Hollow motor shaft for a robot joint, 75 a year (three per arm). It runs at 3030 rpm; motor torque peaks at 1.9 N m, brake torque at 2.4.

Datum: the front bearing's inner face; plus is toward the brake.
- Bearings 25 x 37 x 7 at -7 to 0 and +39 to +46.
- Wave generator, bore 22 with a flat 10 from the axis, at -35.5 to -25.5. It slips on by hand from the minus end and thrusts 120 N either way.
- Oil seal lip on 25 diameter, -12.5 to -8.5.
- Magnet ring, bore 42, +2 to +19, bonded.
- Brake stack, bore 30, +22.5 to +29.6, pressed together with 190 N; one ring in it, 28.3 across flats, must turn with the shaft.
- Encoder ring, bore 27, +34 to +38, bonded.

A 15 mm tube turns slowly inside. Its bearing, 15 x 21 x 4, sits at +42 to +46, its seal, 15 x 19 x 3, at +38.5 to +41.5.

Steps fall toward both ends from a 45 mm collar, which stops the magnet ring, so every ring slides on from its own side. I turn the shaft from heat-treated 42CrMo4 and induction harden the seal's track. Journals, wave generator seat and inner bearing seat are ground in one holding, which keeps them concentric at 3030 rpm.

It is 84.2 mm long with a 16 mm bore, 0.5 mm clear of the tube all round. The wave generator seat is 21.98 mm for a slip fit. One flat drives it; a shoulder and a circlip groove take its thrust both ways. A 15° ramp leads up to 25 mm, so the seal's lip is not cut in assembly.

The hub's end face backs the brake stack. A second circlip groove holds it shut, and two flats 28 mm apart turn the pressure ring.

At the wave generator's flat, taken as a 20 mm tube over the 16 mm bore, 2.4 N m gives under 3 MPa of shear. Fits and grooves set the walls, not strength.

The model, in build123d:

```python
"""Large rotor shaft. Z points toward the brake; the brief's datum, the front bearing's inner face, lies at Z = -15."""

from dataclasses import dataclass
from functools import cache
from build123d import *

FIT = 0.02
BOND = 0.025
RUN_GAP = 0.2
BALL_FIT = 0.004
PILOT_FIT = 0.01
SLIP_FIT = 0.008
KEY_DROP = 3.5
SPLINE_PILOT = 2
CLIP_LAND = 1.5
SEAL_RAMP = (0.5, 1.9)  # the 15 degree lead-in over which a seal's lip passes
LINING_T = 0.8
PRESSURE_T = 1.5
SHIM_T = 0.5
BRAKE_FLAT = 1
PIN_LIFT = 1.5
PRELOAD_GAP = 1
STANDOFF_H = 12
BOARD_T = 1.6
HEAD_H = 6
HEAD_D = 7
RING_H = 4
HUB_H = 5
HUB_LIP = 0.8
GRIP_WALL = 1.2


@dataclass(frozen=True)
class Seat:
    """A connection: the spigot of one link in the lip of the next, a key pin that clocks it, radial screws, and a flat ring over them."""
    name: str
    width: float
    outer: float
    lip: float
    ring: float  # the flat ring's bore before it is stretched over the lip
    spigot: float
    screw: int
    length: int
    count: int
    key: tuple

    key_out = property(lambda seat: 0.6 * seat.key[0])
    key_z = property(lambda seat: seat.width / 2 - KEY_DROP)
    keyway_z = property(lambda seat: seat.key_z - seat.key[0] / 2 - 0.5)


LARGE_SEAT = Seat("Large", width=13, outer=58, lip=56, ring=54.75, spigot=50, screw=4, length=12, count=12, key=(3, 8))


@dataclass(frozen=True)
class Size:
    """A joint module. Z is its axis, with the output below and the lid above; the branch points along X."""
    name: str
    seat: Seat
    branch_r: float
    blend: float
    out: float  # to the middle of the flat ring on the output
    arm: float  # to the middle of the flat ring on the branch
    seam: float
    lid_top: float
    lid_edge: float
    boss_at: float
    boss_r: float
    core_r: float  # everything from here on lies inside
    pocket_x: float
    gear_r: float
    gear_pcd: float
    gear_screw: int
    gear_screws: int
    gear_screw_l: int
    gear_pin: tuple
    brim: tuple  # the flexspline's clamped rim: inner radius, thickness
    cup_r: float
    cup_l: float
    race_h: float
    spline_r: float
    spline_h: float
    pilot_r: float
    hub_pcd: float
    hub_screw: int
    hub_screws: int
    hub_screw_l: int
    flange_web: float
    flange_rim: float
    wave_r: float
    wave_h: float
    wave_flat: float
    wave_recess: float  # room for the circlip and its pliers
    wave_clip: tuple
    seal: tuple
    bearing: tuple
    web_z: float
    stator: tuple
    rotor: tuple
    deck: float
    ear_at: float
    ear_r: float
    plate_r: float
    plate_wall: float
    plate_z: float
    plate_t: float
    brake_z: float
    brake_seat: float
    star: tuple
    washer: tuple  # the brake's wave washer: width, thickness, fitted height, free height
    shim_r: float  # DIN 988
    preload: tuple  # the rear bearing's wave spring: thickness, waves
    clip: tuple  # DIN 471: groove diameter, groove width, thickness
    encoder: tuple
    head_screw_l: int
    pin_at: float
    solenoid: tuple
    standoff_at: float
    board_r: float
    bridge: tuple  # on the board: its middle from the axis, and the pitch of its three rows
    plug_run: float  # from the harness's grommet to its socket
    pegs: tuple  # of the power sockets: diameter, distance behind the mouth, and places across a harness socket and the motor's
    support: tuple  # the cable tube's bearing in the rotor shaft
    tube_seal: tuple
    tube_bore: float
    harness: float
    core: float
    lead: float

    r = property(lambda s: s.seat.outer)
    mouth = property(lambda s: -s.out + s.seat.width / 2 + RUN_GAP)
    spline_z = property(lambda s: -s.out + s.seat.width / 2 + 1)
    cup_z = property(lambda s: s.spline_z + SPLINE_PILOT + 0.5)
    race_z = property(lambda s: s.cup_z + s.spline_h)
    shoulder_z = property(lambda s: s.cup_z + s.cup_l)
    brim_z = property(lambda s: s.shoulder_z - s.brim[1])
    gear_grip = property(lambda s: s.gear_screw_l - s.race_h - s.brim[1])
    wave_z = property(lambda s: s.race_z + 2)
    wave_clip_z = property(lambda s: s.wave_z - s.wave_clip[2])
    shaft_z = property(lambda s: s.wave_clip_z - CLIP_LAND)
    journal = property(lambda s: s.bearing[0] / 2)
    bearing_r = property(lambda s: s.bearing[1] / 2)
    bearing_seat = property(lambda s: s.bearing_r - BALL_FIT)
    abutment = property(lambda s: s.journal + 1)
    pad_z = property(lambda s: s.deck + 1)
    plate_top = property(lambda s: s.plate_z + s.plate_t)
    board_z = property(lambda s: s.plate_top + STANDOFF_H)
    board_top = property(lambda s: s.board_z + BOARD_T)
    tube_r = property(lambda s: s.support[0] / 2)
    tube_z = property(lambda s: s.flange_z + 2)
    ring_z = property(lambda s: s.plate_top + 1)
    ring_seat = property(lambda s: s.tube_r - SEAL_RAMP[0])
    tube_top = property(lambda s: s.ring_z + RING_H + HUB_H - HUB_LIP)
    shaft_top = property(lambda s: s.rear_z + s.bearing[2])
    support_z = property(lambda s: s.shaft_top - s.support[2])
    tube_seal_z = property(lambda s: s.support_z - s.tube_seal[1] - 0.5)
    hub_z = property(lambda s: s.shaft_z - 1)
    grip_r = property(lambda s: s.harness / 2 + GRIP_WALL)
    rear_z = property(lambda s: s.plate_z - PRELOAD_GAP)
    star_z = property(lambda s: s.brake_z + LINING_T)
    pressure_z = property(lambda s: s.star_z + s.star[2] + LINING_T)
    shim_z = property(lambda s: s.pressure_z + PRESSURE_T + s.washer[2])
    clip_z = property(lambda s: s.shim_z + SHIM_T)
    groove_z = property(lambda s: s.clip_z + s.clip[2] - s.clip[1])
    flat_z = property(lambda s: s.pressure_z - LINING_T / 2)
    stroke = property(lambda s: s.star[2] + PIN_LIFT)
    flange_z = property(lambda s: s.spline_z - s.flange_web)
    head_at = property(lambda s: s.encoder[1] + 0.3 + HEAD_D / 2)


LARGE = Size("Large", LARGE_SEAT, branch_r=57, blend=10, out=72.5, arm=65.5, seam=36, lid_top=66, lid_edge=9, boss_at=50.5, boss_r=5,
             core_r=52, pocket_x=44, gear_r=55, gear_pcd=102, gear_screw=4, gear_screws=12, gear_screw_l=30, gear_pin=(5, 14), brim=(44, 3.3), cup_r=31, cup_l=34,
             race_h=18.7, spline_r=42.5, spline_h=10, pilot_r=34, hub_pcd=77, hub_screw=4, hub_screws=12, hub_screw_l=30, flange_web=7.5, flange_rim=32,
             wave_r=11, wave_h=10, wave_flat=1, wave_recess=16, wave_clip=(21, 1.3, 1.2),
             seal=(35, 4), bearing=(25, 37, 7), web_z=-15, stator=(42.5, 26.5, 21), rotor=(26, 21, 17), deck=12, ear_at=47.5, ear_r=4,
             plate_r=42.5, plate_wall=4, plate_z=25, plate_t=9, brake_z=7.5, brake_seat=15, star=(34, 24, 2), washer=(4, 0.7, 1.5, 2.4), shim_r=21,
             preload=(0.6, 4), clip=(28.6, 1.6, 1.5), encoder=(13.5, 20), head_screw_l=20, pin_at=30, solenoid=(8, 10, 2.5), standoff_at=33,
             board_r=50, bridge=(36, 6.5), plug_run=25, pegs=(3, 5.15, (-2.35, 2.35), (0,)),
             support=(15, 21, 4), tube_seal=(19, 3), tube_bore=6, harness=5, core=2.4, lead=4)


def outline(points, plane=Plane.XY):
    """A polygon. A third number at a corner is a chamfer, or a radius where "round" follows."""
    with BuildSketch(plane) as sketch:
        with BuildLine():
            Polyline(*[p[:2] for p in points], close=True)
        make_face()
        for u, v, size, *how in (p for p in points if len(p) > 2):
            corner = sketch.vertices().sort_by_distance((u, v, 0))[0]
            fillet(corner, size) if how else chamfer(corner, size)
    return sketch.sketch


def half_section(points):
    return outline(points, Plane.XZ)


def shaft_section(s, stock=0):
    """From the gear end: the wave generator's seat and shoulder, the seal's ramp, journal, magnet hub, brake seat, encoder seat, journal.
    Inside, the seats of the cable tube's seal and of its bearing, which is bonded in so that it keeps all its clearance."""
    bore, wave, journal, top = s.tube_r + 0.5, s.wave_r - SLIP_FIT + stock, s.journal + BALL_FIT + stock, s.shaft_top
    hub, hub_z, encoder_z, step = s.rotor[1] - BOND, s.web_z + 2, s.plate_z - HEAD_H, s.wave_z + s.wave_h
    support, seal, (rise, run) = s.support[1] / 2 + PILOT_FIT - stock, s.tube_seal[0] / 2, SEAL_RAMP
    return half_section([(bore, s.shaft_z, 0.3), (wave, s.shaft_z, 0.3 + stock), (wave, step), (s.journal - rise, step), (journal, step + run * (1 + stock / rise)), (journal, s.web_z),
                         (s.abutment, s.web_z), (s.abutment, hub_z - 1), (hub + 1.5, hub_z - 1), (hub + 1.5, hub_z), (hub, hub_z), (hub, s.brake_z, 0.3),
                         (s.brake_seat - FIT, s.brake_z), (s.brake_seat - FIT, encoder_z, 0.3), (s.encoder[0] - BOND, encoder_z),
                         (s.encoder[0] - BOND, s.rear_z), (journal, s.rear_z), (journal, top, 0.3 + stock), (support, top, 0.3 + stock),
                         (support, s.support_z), (seal, s.support_z, 0.3), (seal, s.tube_seal_z), (bore, s.tube_seal_z)])


@cache
def make_rotor_shaft(s):
    beside = (Align.MIN, Align.CENTER, Align.MIN)
    with BuildPart() as shaft:
        revolve(shaft_section(s))
        for z, seat, (groove, width, _) in ((s.groove_z, s.brake_seat, s.clip), (s.wave_clip_z, s.wave_r, s.wave_clip)):  # DIN 471 grooves
            with BuildSketch(Plane.XY.offset(z)):
                Circle(seat + 1)
                Circle(groove / 2, mode=Mode.SUBTRACT)
            extrude(amount=width, mode=Mode.SUBTRACT)
        with Locations((s.wave_r - s.wave_flat, 0, s.shaft_z)):  # drives the wave generator
            Box(2, 2 * s.wave_r, s.wave_z + s.wave_h - s.shaft_z, align=beside, mode=Mode.SUBTRACT)
        with Locations((0, 0, s.flat_z)):  # two flats drive the brake's pressure ring
            with PolarLocations(s.brake_seat - BRAKE_FLAT, 2):
                Box(2, 2 * s.brake_seat, s.shaft_top - s.flat_z, align=beside, mode=Mode.SUBTRACT)
    return shaft.part


result = make_rotor_shaft(LARGE)
```
